Inside a descent probe, three posts join the main equipment shelf to the shelf above, and carry the parachute's pull down into the main shelf. Any one of them may have to take the whole opening shock, 30 kN of tension; the deck above takes its side pull. Before that, during entry, the upper shelf presses on each with up to 25 kN.

The upper shelf's underside lies 160 mm above the main shelf's top. An M12 screw comes up through the main shelf and stands 23 mm out of it; an M12 stud hangs 21 mm below the upper shelf. On top of that shelf, in line, stands another post with a 36 mm face. A heater block stands 23 mm from the axis on one side. On the same side, at two of the posts, a box hangs from the upper shelf, and the edge of its foot comes to 20 mm from the axis. It must be possible to tighten the post by hand tools in that space. Three for the one probe.

Pull and push both run along the axis, so a plain round bar is enough. I match the 36 mm face of the post above, so the load passes straight through the shelf between them. That also clears the heater block by 5 mm, and the foot of the hanging box by 2 mm.

The bar is 7075, sawn and faced to 160 mm. Each end has an M12 hole 30 mm deep, which takes the 23 mm screw or the 21 mm stud and leaves room for the tap's run-out. Round each thread 12 mm of wall remains.

A 6 mm cross hole at mid-length takes a tommy bar, so the post can be held or turned without flats. It is also the weakest section: about 800 mm² remain, and 30 kN stresses them to 37 MPa. The ends have 1 mm chamfers.

The part in CadQuery (millimetres):

```python
"""Lower post."""

import cadquery as cq

SEAT_Z = 424
RING_LAGGING = 6
SHELF_THICK = 32
UPPER_Z = 622
POST_D = 36
POST_BOLT = 12
POST_THREAD = 24
SHELF_Z = SEAT_Z + RING_LAGGING
SHELF_TOP = SHELF_Z + SHELF_THICK

length = UPPER_Z - SHELF_TOP

r = POST_D / 2
post = (
    cq.Workplane("XY")
    .circle(r)
    .extrude(length)
    .faces("<Z or >Z")
    .edges()
    .chamfer(1)
    .faces(">Z")
    .workplane()
    .hole(POST_BOLT, POST_THREAD + 6)
    .faces("<Z")
    .workplane()
    .hole(POST_BOLT, POST_THREAD + 6)
)
# takes a tommy bar
tommy_hole = cq.Workplane("YZ", origin=(0, 0, length / 2)).circle(6 / 2).extrude(2 * r, both=True)

result = post.cut(tommy_hole)
```
